A quadcopter lands on a patrol vehicle's deck and must end up centred over its charging pins. Two identical parts, one for each skid, do this without power.

Datum: the landing spot on the deck; x along the skids, y across, mm.
- Skids: 8 diameter, 140 long, at y ±88.
- It may arrive 40 off in any direction and must settle within 1.
- Mass 1.5 kg.
- A clamp wedge, 24 wide, swings in over the skid at x 0. Its bar, 14 diameter, lies at y 124, 15 up, on the outer side. A bearer, 12 long at x -20, carries it: 22 diameter round the bar, with a foot that reaches in to y 107.
- A beacon covers the deck to y ±37 at x -68.
- The rotor guards' rings pass 76 above the deck; their struts cross x ±115 about 61 up.
- The deck is 2 mm sheet, reaching to y ±176.
- Rain while open.
- 100 a year.

Each part is half a funnel. At the deck an upright wall, 4 mm high, surrounds the skid with 0.5 mm of play. Above it the faces lean out by 45 mm up to a height of 58, so a skid 40 mm off still lands inside. They stand at 50° to the deck. A level drone that is off only along or only across the skids slides down against friction up to 1.2; one that is off both ways slides down a side face and an end face at once, against up to 0.7. If its rotors stop at first touch, it tips: the far skid drags on the deck under more than half the weight, and from 30 mm off sideways the limit falls to about 0.36, which dry nylon may reach. From 40 mm off sideways, the far guard's ring even comes down on the opposite rim before the far skid reaches the deck. So the rotors must hold the drone level until both skids are down. The top stays 18 mm under the guards' rings and about 3 under their struts.

The end walls stop at y 50, clear of the beacon. A slot 27 mm wide lets the clamp wedge through, and the clamp's bar fits under the sloping face with about 7 mm to spare, its bearer with about 3.

Leaning walls about 3 mm thick with built-in posts suit printing in PA12 at 100 a year. Four posts take tapping screws from below the deck, so no screw head stands in a skid's way.

CAD program (FreeCAD, mm):

```python
"""Landing guide. The left half of the funnel that centres the skids, about the drone's middle."""

import FreeCAD as App
import Part
from FreeCAD import Vector

BAY_HALF = 190
SLIDE_T = 12.7
SLIDE_TAB = 0.5  # the deck is a drawer's floor, between two slides with mounting tabs
TRAY_HALF = BAY_HALF - SLIDE_T - SLIDE_TAB
WEDGE_W = 24
SKID_Y, SKID_D, SKID_L = 88, 8, 140
GUIDE_PLAY, GUIDE_RUN, GUIDE_H, GUIDE_WALL, GUIDE_INNER = 0.5, 45, 58, 4, 50
SIDES = (1, -1)  # toward +X, toward -X


def block(xs, ys, zs):
    size = [b - a for a, b in (xs, ys, zs)]
    return Part.makeBox(*size, Vector(xs[0], ys[0], zs[0]))


def rectangle(x, y, z):
    corners = [Vector(-x, -y, z), Vector(x, -y, z), Vector(x, y, z), Vector(-x, y, z)]
    return Part.makePolygon(corners + corners[:1])


GUIDE_SCREWS = [(k * x, y) for x, y in ((55, 104), (100, 70)) for k in SIDES]

end, side = SKID_L / 2 + GUIDE_PLAY, SKID_Y + SKID_D / 2 + GUIDE_PLAY


def funnel(wall):
    sections = [
        rectangle(end + run + wall, side + run + wall, z)
        for z, run in ((0, 0), (SKID_D / 2, 0), (GUIDE_H, GUIDE_RUN))
    ]
    return Part.makeLoft(sections, True, True)


guide = block((-end, end), (side, GUIDE_SCREWS[0][1]), (0, SKID_D / 2))
rods = [Part.makeCylinder(10 / 2, GUIDE_H, Vector(x, y, 0)) for x, y in GUIDE_SCREWS]
guide = guide.multiFuse(rods + [funnel(GUIDE_WALL)])
guide = guide.cut(funnel(0))
guide = guide.cut(block((-BAY_HALF, BAY_HALF), (-BAY_HALF, GUIDE_INNER), (-1, GUIDE_H + 1)))
guide = guide.cut(block((-WEDGE_W / 2 - 1.5, WEDGE_W / 2 + 1.5), (side, TRAY_HALF), (SKID_D / 2, GUIDE_H)))
for x, y in GUIDE_SCREWS:
    guide = guide.cut(Part.makeCylinder(2.4 / 2, 9, Vector(x, y, 0)))

result = guide.removeSplitter()
Part.show(result)
```
